300 times a year, a bead mill needs something to press the flange of a rubber bellows evenly onto its chamber floor, so that spilled sample and 70% ethanol can't creep under it. The flange is 2 mm thick and lies round the bellows' axis. Inside it, the folds and the cuff measure up to 62.5 mm across, and the piece must pass over them from above; outside, a soft lip rises from the flange with an inner diameter of 96 mm and must stay free. Four M4 screws at (±28, ±28) mm from the axis go through spacers, 6 mm across and 1.6 mm high, which set how far the flange is squeezed.

Four screw heads alone would press the rubber at four spots and let it bulge between them, 56 mm apart. A flat ring spreads their force round the whole flange.

It is laser cut from 2 mm stainless steel 304, which needs no coating against spills and ethanol, and no tool at 300 a year. Tumbling takes off the burrs, which would otherwise cut into the silicone.

The neighbours leave a band between 62.5 and 96 mm. The ring fills most of it, from 65 to 94 mm: it drops over the folds with 1.25 mm to spare all round, and stays 1 mm clear of the lip, so the lip can still flex. The screws sit 39.6 mm from the axis, almost in the middle of the band, so the ring doesn't tip inwards or outwards. Holes of 4.5 mm clear the M4 screws but are smaller than the 6 mm spacers, so the ring lands on these and the flange keeps 1.6 mm.

The model, in OpenSCAD:

```openscad
// Boot ring.

$fn = 192;

eps = 0.01;

T2 = 2;
BOOT_SCREWS = [for (x = [-28, 28], y = [-28, 28]) [x, y]];
BOOT_RING = [65, 94];


// Cutters for holes through a plate that stands on z = 0.
module holes(places, d, depth) {
    for (p = places)
        translate([p[0], p[1], -eps])
            cylinder(d = d, h = depth + 2 * eps);
}


module ring(bore, outside, height) {
    difference() {
        cylinder(d = outside, h = height);
        translate([0, 0, -eps])
            cylinder(d = bore, h = height + 2 * eps);
    }
}


difference() {
    ring(BOOT_RING[0], BOOT_RING[1], T2);
    holes(BOOT_SCREWS, 4.5, T2);
}
```
